A robot's battery is changed from the rear by feel, so it needs a guide that leads it on to its contacts. Datum: the hull floor's top face, at the middle of the pack's front end. Positions are (across, aft, up) in mm.
- Pack: 76 wide, 158 long, 26 high, 0.62 kg. It slides on the floor, and must stay in line in any attitude.
- Contact socket: body 20 × 10, centred at (−8, 12 up), with M2 screws 14 to each side. Its blades reach 6 into the pack.
- Floor: M3 screws from below at (±32, −4.5) and (±44.3, 140).
- Hull walls at ±49. Rails along them, 8 wide, end at 127 aft; behind these the tray must press the floor's gasket down to 1.2 thick.
- Motors end at −10, leads pass from 27 up as far as 11 aft and from 29 up behind that, the rear cover begins at 149 aft.
- 100 a year.

The floor already gives the pack a surface to slide on, so the tray has no bottom. It is a tunnel with 2 mm walls, open below, which saves height. The pack has 0.3 mm of play on each side and 0.5 mm on top, enough to slide freely and still meet the blades. At the mouth the tunnel flares by 1.5 mm, so that it can be found by feel.

The front wall is 7 mm thick. It holds the socket in a fitted opening and gives depth for its M2 inserts. The roof begins 12 mm behind the pack's front end, past the lower leads, and tops out at 28.5 mm, just under the others.

At the rear, two feet spread almost to the hull walls. They take two of the floor's screws and press the gasket down where the rails have ended.

Sintered PA12 makes tunnel, flare and feet in one piece without tooling, and it insulates. The M3 threads are heat-set inserts.

CAD program (CadQuery, mm):

```python
"""Battery tray, in the robot's coordinates: x to its left, y aft, z up. The brief's datum lies at (0, 163, 34)."""

import cadquery as cq

PLATE_X = 49
GAP = 0.3
FLOOR_Z = 32
SHEET_T = 2
SILL_Z = FLOOR_Z + SHEET_T
BED_Z = SILL_Z + 1.2
RAIL_Y = (38.5, 290)
TRAY_SCREWS = [(s * x, y) for x, y in ((32, 158.5), (44.3, 303)) for s in (1, -1)]
BACK_Y = 321
JAMB = 9
BATTERY, BATTERY_Y, TRAY_ROOF, TRAY_END, LEAD_IN = (76, 158, 26), 163, 175, BACK_Y - JAMB - GAP, 1.5
SOCKET_X, SOCKET_Y, SOCKET_Z, SOCKET_SCREWS = -8, BATTERY_Y - 7, 46, (-14, 14)  # off centre, so that the pack goes in one way up only
MOUTH = BATTERY[0] / 2 + GAP


def block(x, y, z):
    return cq.Workplane("XY", origin=(x[0], y[0], z[0])).box(x[1] - x[0], y[1] - y[0], z[1] - z[0], centered=False)


def pins(points, z, d, height):
    return cq.Workplane("XY", origin=(0, 0, z)).pushPoints(points).circle(d / 2).extrude(height)


def lead_in(y, roof, rise):
    """Flares the battery's tunnel, which ends at y."""
    return (
        cq.Workplane("XZ", origin=(0, y, FLOOR_Z))
        .rect(2 * (MOUTH + LEAD_IN), roof + rise - FLOOR_Z, centered=(True, False))
        .workplane(offset=LEAD_IN)
        .rect(2 * MOUTH, roof - FLOOR_Z, centered=(True, False))
        .loft(ruled=True)
    )


roof, outer = SILL_Z + BATTERY[2] + 0.5, MOUTH + 2
socket_screw_holes = (
    cq.Workplane("XZ", origin=(SOCKET_X, SOCKET_Y, SOCKET_Z))
    .pushPoints([(x, 0) for x in SOCKET_SCREWS])
    .circle(3 / 2)
    .extrude(-5)
)

tray = (
    block((-outer, outer), (SOCKET_Y, TRAY_END), (SILL_Z, roof))
    .union(block((-outer, outer), (TRAY_ROOF, TRAY_END), (roof, roof + 2)))
    .union(block((GAP - PLATE_X, PLATE_X - GAP), (RAIL_Y[1] + 0.5, TRAY_END), (BED_Z, BED_Z + 9)))  # holds the floor's gasket down behind the rails
    .union(pins(TRAY_SCREWS[:2], SILL_Z, 8.6, 9))
    .cut(block((-MOUTH, MOUTH), (BATTERY_Y, TRAY_END), (SILL_Z, roof)))
    .cut(lead_in(TRAY_END, roof, LEAD_IN))
    .cut(pins(TRAY_SCREWS[:2], SILL_Z, 4, 7))
    .cut(pins(TRAY_SCREWS[2:], BED_Z, 4, 7))
    .cut(block((SOCKET_X - 10.2, SOCKET_X + 10.2), (SOCKET_Y, BATTERY_Y), (SOCKET_Z - 5.2, SOCKET_Z + 5.2)))
    .cut(socket_screw_holes)
)

result = tray
```
